This hub joins a wire coil that moves food to the drive behind the hopper. The coil is of 8 mm wire, 68 mm outside, with a 45 mm lead. Take the front face of the hopper's plastic bearing as the datum: the coil's last turn ends 8 mm in front of it. The bearing has a 16.3 mm bore and is 25 mm long; its face also takes the thrust. A removable 6 mm cross pin, 28.5 mm behind the datum, brings in up to 7.5 N m at 60 rpm. The motor's coupling begins at 36 mm. Salty and acid foods touch the hub, and it is washed nightly. 450 a year.

Salt and acid call for 316. The hub is round throughout, so I turn it in one piece and drill one cross hole.

The coil is 52 mm inside, so the drum is 52 mm: the wire lies on it and is welded there. The drum is 24.8 mm long, which gives the wire 17 mm of lead, more than a third of a turn. At a 26 mm radius, 7.5 N m loads the weld with 290 N; through the 45 mm lead it also brings up to 1,050 N of thrust.

The drum's flat rear face runs on the bearing. Behind it a 16 mm journal passes the bore with 0.3 mm of play and ends 1.5 mm short of the coupling. The cross hole is 6.1 mm, so the pin pushes out by hand. It is the weakest section: about 540 mm³ remain against torsion, and 7.5 N m gives 14 MPa. Chamfers at both ends ease fitting and cleaning.

CAD program (CadQuery, mm):

```python
"""Auger hub. The coil is welded on its rim; the cross pin in its tail drives it, and keeps it in the hopper.
z runs to the rear from the drum's front face, which lies 25 mm in front of the bearing's front face."""

import cadquery as cq

PIN = 6
AUGER_D = 68
AUGER_WIRE = 8
HOPPER_REAR = 415
HUB_Y = 376
HUB_LONG = 25
JOURNAL = 16
BUSH_TAIL = 11
DOG_Y = 437
CROSS_Y = HOPPER_REAR + BUSH_TAIL + 3.5

drum, tail = AUGER_D - 2 * AUGER_WIRE, DOG_Y - 1.5 - HUB_Y

part = (
    cq.Workplane("XY")
    .circle(drum / 2)
    .extrude(HUB_LONG - 0.2)
    .union(cq.Workplane("XY").circle(JOURNAL / 2).extrude(tail))
    .faces("<Z or >Z")
    .edges()
    .chamfer(1)
)
cross_hole = (
    cq.Workplane("XZ")
    .center(0, CROSS_Y - HUB_Y)
    .circle((PIN + 0.1) / 2)
    .extrude(JOURNAL, both=True)
)

result = part.cut(cross_hole)
```
